Between two upright ribs of a drone's landing gear, whose facing sides are 82 mm apart, a small platform must carry the 15 g levelling controller and tie the ribs together. Taking the middle of that space as datum, each rib has two slots, 18 by 1.7 mm with a 3.2 mm hole at the centre for an M3 × 8 screw, 19 mm either side of the centreline. The controller stands on four silicone mounts that snap into 1.5 mm sheet by a 5.5 mm neck; they sit 31.8 mm ahead of, behind, left and right of a point 1.5 mm ahead of the datum. The load is light, mass counts, and 1,000 a year are wanted.

A 15 g board asks little strength, so 1.5 mm phenolic laminate does and is lighter than glass-epoxy. It is routed to 72 × 82 mm, with the 82 mm running from shoulder to shoulder so that the deck also spaces the ribs.

Each end has two 16.6 mm tabs at ±19 mm. Behind each is a 7.2 mm deep screw slot with a pocket that holds the nut.

The mounts settle the width. Their outer 5.5 mm holes end at 31.8 + 2.75 = 34.6 mm, and the edge at 36 mm leaves 1.4 mm of sheet.

Inside that, mass comes out through four 22 × 11.5 mm windows and one of 42 × 12 mm under the board. Bars 3.25 mm wide stay on both sides of the middle one. Four slots of 11 × 3 mm near the corners take straps.

The part in CadQuery (millimetres):

```python
"""Deck."""

import math

import cadquery as cq

T = 1.5  # every plate; the laminate comes within 0.15, the glass-epoxy within 0.075
RELIEF_R = 0.8  # least inside radius
TAB_SHORT = 1.4  # a tab is this much shorter than its round-ended slot, so that the thickest sheet clears at its corners
TAB_LEAD = 0.4
SCREWED_TAB = T - 0.15  # a tab under a screw's washer ends inside its slot, so that the washer clamps the slotted plate; the tab stops that plate from dishing further
LONG_SLOT = 18
M3_HOLE = 3.2
BRIDGE = 2  # from a plate's edge to the nut in its T-slot
POCKET_W, POCKET_L, T_SLOT_L = 5.6, 3.3, 7.2
DECK_SCREW_X = 19
DECK_L = 82
DECK_W = 72
DECK_WINDOW, DECK_WINDOW_AT = (22, 11.5, 3), (17, 15)
DECK_MID_WINDOW = (42, 12, 3)  # under the controller
STRAP_SLOT, STRAP_SLOT_AT = (11, 3), (27.5, 29.5)
BOARD_FORE = 1.5  # the controller and the openings round it lie this far ahead of the deck's middle
BOARD_PITCH = 45
BOARD_TURN = 45
MOUNT_NECK_D = 5.5
SIDES = (-1, 1)


def four_corners(x, y, middle=0):
    return [(i * x, middle + j * y) for j in SIDES for i in SIDES]


def on_edge(x, y, inward):
    """A place on a plate's edge; inward is the bearing, in degrees, of the way into the plate."""
    turn = math.radians(inward - 90)
    return cq.Plane(origin=(x, y, 0), xDir=(math.cos(turn), math.sin(turn), 0), normal=(0, 0, 1))


def tabs(plate, slot_length, places, depth=T):
    """Tabs with a lead-in, relieved at the root so that the shoulder seats."""
    half = (slot_length - TAB_SHORT) / 2
    outline = [(half, 0), (-half, 0), (-half, TAB_LEAD - depth), (TAB_LEAD - half, -depth), (half - TAB_LEAD, -depth), (half, TAB_LEAD - depth)]
    for place in places:
        reliefs = cq.Workplane(place).pushPoints([(-half - RELIEF_R, 0), (half + RELIEF_R, 0)]).circle(RELIEF_R).extrude(T)
        tab = cq.Workplane(place).polyline(outline).close().extrude(T)
        plate = plate.cut(reliefs).union(tab)
    return plate


def t_slots(plate, places):
    """Ways for an M3 screw, each with a pocket that keeps its nut from turning."""
    for place in places:
        way = cq.Workplane(place).slot2D(2 * T_SLOT_L, M3_HOLE, 90).extrude(T)
        pocket = cq.Workplane(place).center(0, BRIDGE + POCKET_L / 2).rect(POCKET_W, POCKET_L).extrude(T).edges("|Z").fillet(RELIEF_R)
        relief = cq.Workplane(place).center(0, BRIDGE + RELIEF_R).slot2D(POCKET_W + 2 * RELIEF_R, 2 * RELIEF_R).extrude(T)
        plate = plate.cut(way).cut(pocket).cut(relief)
    return plate


def windows(size, places):
    width, length, radius = size
    return cq.Workplane("XY").pushPoints(places).rect(width, length).extrude(T).edges("|Z").fillet(radius)


ends = [on_edge(x, y, -90 if y > 0 else 90) for x, y in four_corners(DECK_SCREW_X, DECK_L / 2)]
deck = cq.Workplane("XY").rect(DECK_W, DECK_L).extrude(T)
deck = tabs(deck, LONG_SLOT, ends, SCREWED_TAB)
deck = t_slots(deck, ends)
deck = deck.cut(windows(DECK_WINDOW, four_corners(*DECK_WINDOW_AT, BOARD_FORE)))
deck = deck.cut(windows(DECK_MID_WINDOW, [(0, BOARD_FORE)]))
deck = deck.cut(cq.Workplane("XY").pushPoints(four_corners(*STRAP_SLOT_AT, BOARD_FORE)).slot2D(*STRAP_SLOT).extrude(T))
deck = deck.cut(
    cq.Workplane("XY", origin=(0, BOARD_FORE, 0))
    .polarArray(BOARD_PITCH / math.sqrt(2), 45 + BOARD_TURN, 360, 4)
    .circle(MOUNT_NECK_D / 2)
    .extrude(T)
)

result = deck
```
